We pack three suction darts with each toy robot, 300,000 a year. This is the stiff stem; a soft cup, 13.6 across, is moulded onto its front end afterwards and must never come off in a child's hand or mouth.

The stem has to pass a cross-shaped nozzle, 5.3 across with arms 1.2 wide. Its tail then wedges in a tapered socket, 4.8 at the floor and 5.3 at the mouth, 2.4 deep. The child pushes the dart in by its front with about 5 N until the tail is 31 behind the nozzle's face, and still needs something to hold. The complete dart should weigh about 1 g. Expect it to be stepped on and bent.

Being stepped on decides the material: polypropylene bends and recovers where a stiffer plastic would snap, and it is light. The stem is injection moulded, parted along its length.

Its section is a cross of two ribs, 5.0 mm over the tips and 0.9 mm thick, which leaves 0.3 mm in the nozzle both ways. The shape is also stiff for its weight: at 50 mm long it would buckle at about 49 N, against a push of 5 N. With 31 mm inside the launcher, 19 mm is left to hold behind the cup.

The tail's corners are bevelled over the last 0.7 mm, so it finds the socket and wedges on its full 5.0 mm before it touches the floor.

At the front a round collar, 5.2 mm across, gives the cup a flat base to seal on. Beyond it stands a barb, 2.6 mm at the neck and 3.2 mm at the head. The soft cup flows behind that head, but the shape alone does not hold it. The step is 0.3 mm wide, 2.7 mm² in all, so the toy standards' pull of 67 N would load it with 25 MPa; a soft TPE tears at 5 to 10 MPa, and slips over the head sooner still. An unbonded cup would come off, and a child could choke on it. Before the dart is made, the cup must be specified in a TPE grade that bonds to polypropylene: over the barb's whole surface, about 42 mm², the same pull is 1.6 MPa.

The part in FreeCAD (millimetres):

```python
"""Dart shaft. Along X, from its tail: two crossed ribs, a collar, and the barb under the cup."""

import FreeCAD as App
import Part
from FreeCAD import Vector

DART_D = 5
DART_RIB = 0.9
DART_COLLAR = 0.9
DART_L = 50
BARB = ((1.3, 0), (1.3, 2.6), (1.6, 2.6), (1, 4.4), (0, 4.4))


def turned(profile, seam):
    """A body of revolution; profile: corners (radius, height) about the X axis."""
    points = [seam * radius + Vector(height, 0, 0) for radius, height in profile]
    face = Part.Face(Part.makePolygon([*points, points[0]]))
    return face.revolve(Vector(0, 0, 0), Vector(1, 0, 0), 360)


def swung(point, angle):
    """A point turned about the X axis."""
    return App.Rotation(Vector(1, 0, 0), angle).multVec(point)


def across(corners, x0, x1):
    """An outline in (y, z), extruded along X from x0 to x1."""
    points = [corner + Vector(x0, 0, 0) for corner in corners]
    return Part.Face(Part.makePolygon([*points, points[0]])).extrude(Vector(x1 - x0, 0, 0))


def cross(across, rib_t):
    """The section of a dart's shaft, or of the slot that takes it."""
    a, b = across / 2, rib_t / 2
    return [swung(Vector(0, y, z), 90 * k) for k in range(4) for y, z in ((a, -b), (a, b), (b, b))]


r, collar = DART_D / 2, DART_L - DART_COLLAR
part = turned([(0, 0), (r - 0.4, 0.05), (r, 0.7), (r, collar), (0, collar)], seam=Vector(0, 0.6, 0.8))
part = part.common(across(cross(DART_D + 1, DART_RIB), -1, DART_L))
part = part.fuse(turned([(0, collar), (r + 0.1, collar), (r + 0.1, DART_L), *((b, DART_L + h) for b, h in BARB)], seam=Vector(0, 1, 0)))

result = part.removeSplitter()
Part.show(result)
```
